Design the catch that keeps the removable side plate on a motorcycle-type chain. The owner pushes it on and off with pliers, using at most 100 N, and it must survive being refitted.

Two pins stand 6.315 mm each side of the datum, the middle of the plate. They are 3.96 mm in diameter and rise 1.1 mm above the plate. Each has a groove 3.3 mm in diameter that is open from the plate's face to 0.65 mm above it, with a full-diameter collar beyond.

Keep within the plate's overall size, 22.8 mm long and 10.2 mm high. The catch must not rattle off in mud and vibration. It carries none of the chain's pull, only the plate's side push. 200,000 a year.

A flat hairpin of 0.6 mm spring steel fits the grooves with 0.05 mm to spare. It is laid over the first pin and slid home. A 7.0 by 4.3 mm window lets the first pin's collar through, while the tips still lie short of the second pin.

The closed end's slot is 3.4 mm wide, an easy fit on the first groove. The legs close to a 2.3 mm throat, so each spreads 0.5 mm to pass the second groove. They then sit in a 2.8 mm seat and press on it. I estimate 30 to 40 N to fit it, with the legs staying elastic; both are to be tested.

The closed end has 3.3 mm of metal behind its slot, where the legs bend it most. The tips reach 1.8 mm beyond the pin, so pliers can push them back. Corners at the tips and window are rounded to 0.3 mm. The clip is blanked soft, then hardened, tempered and blackened.

The model, in FreeCAD:

```python
"""Spring clip. A hairpin: its closed end (-x) sits in one groove, its legs snap round the other."""

from math import radians, sqrt, tan

import FreeCAD as App
import Part
from FreeCAD import Vector

PITCH = 12.7
OUTER_PITCH = PITCH - 0.07  # short by the play in a joint, so that the taut chain is on pitch
GROOVE_D = 3.3
CLIP_T, CLIP_W, CLIP_CORNER = 0.6, 8.2, 0.3
CLIP_PLAY = 0.05  # to the groove's walls and round the closed end's pin
CLIP_HEEL = 5.0  # from its pin to the closed end, deep where the legs bend it most
CLIP_NOSE = 3.8  # from the other pin to the tips, which pliers push to take it off
CLIP_WINDOW_L, CLIP_WINDOW_W = 7.0, 4.3  # passes over a pin's tip
CLIP_THROAT, CLIP_LEAD_ANGLE = 2.25, 15  # about 35 N puts it on or takes it off
CLIP_SEAT = 2.8  # between the legs when free: they press on the groove

nose = OUTER_PITCH / 2 + CLIP_NOSE
throat = OUTER_PITCH / 2 + sqrt(CLIP_SEAT**2 - CLIP_THROAT**2) / 2
mouth = CLIP_THROAT / 2 + CLIP_NOSE * tan(radians(CLIP_LEAD_ANGLE))
lead_apex = throat - CLIP_THROAT / 2 / tan(radians(CLIP_LEAD_ANGLE))  # where the lead's flanks meet, inside the seat


def slot(x, length, width, height):
    """A round-ended bar along x, centred on (x, 0, 0)."""
    r = width / 2
    a = length / 2 - r
    z = -height / 2
    edges = [
        Part.LineSegment(Vector(x - a, -r, z), Vector(x + a, -r, z)).toShape(),
        Part.Arc(Vector(x + a, -r, z), Vector(x + a + r, 0, z), Vector(x + a, r, z)).toShape(),
        Part.LineSegment(Vector(x + a, r, z), Vector(x - a, r, z)).toShape(),
        Part.Arc(Vector(x - a, r, z), Vector(x - a - r, 0, z), Vector(x - a, -r, z)).toShape(),
    ]
    return Part.Face(Part.Wire(edges)).extrude(Vector(0, 0, height))


clip = slot(0, OUTER_PITCH + 2 * CLIP_HEEL, CLIP_W, CLIP_T)
clip = clip.cut(Part.makeBox(CLIP_HEEL, CLIP_W, CLIP_W, Vector(nose, -CLIP_W / 2, -CLIP_W / 2)))
for x, seat in (-OUTER_PITCH / 4, GROOVE_D + 2 * CLIP_PLAY), (OUTER_PITCH / 4, CLIP_SEAT):
    clip = clip.cut(slot(x, OUTER_PITCH / 2 + seat, seat, 2 * CLIP_T))
clip = clip.cut(slot(0, CLIP_WINDOW_L, CLIP_WINDOW_W, 2 * CLIP_T))
lead = Part.makePolygon(
    [
        Vector(lead_apex, 0, -CLIP_T),
        Vector(throat + CLIP_NOSE, -mouth, -CLIP_T),
        Vector(throat + CLIP_NOSE, mouth, -CLIP_T),
        Vector(lead_apex, 0, -CLIP_T),
    ]
)
clip = clip.cut(Part.Face(lead).extrude(Vector(0, 0, 2 * CLIP_T)))


def is_upright(e):
    return e.BoundBox.ZLength > CLIP_T / 2


def is_tip(e):
    c = e.CenterOfMass
    return c.x > (OUTER_PITCH / 2 + throat) / 2 and abs(c.y) < CLIP_W / 2 - CLIP_CORNER


def is_window(e):
    return CLIP_WINDOW_L / 4 < abs(e.CenterOfMass.x) < CLIP_WINDOW_L / 2


corners = [e for e in clip.Edges if is_upright(e) and (is_tip(e) or is_window(e))]
result = clip.makeFillet(CLIP_CORNER, corners)
Part.show(result)
```
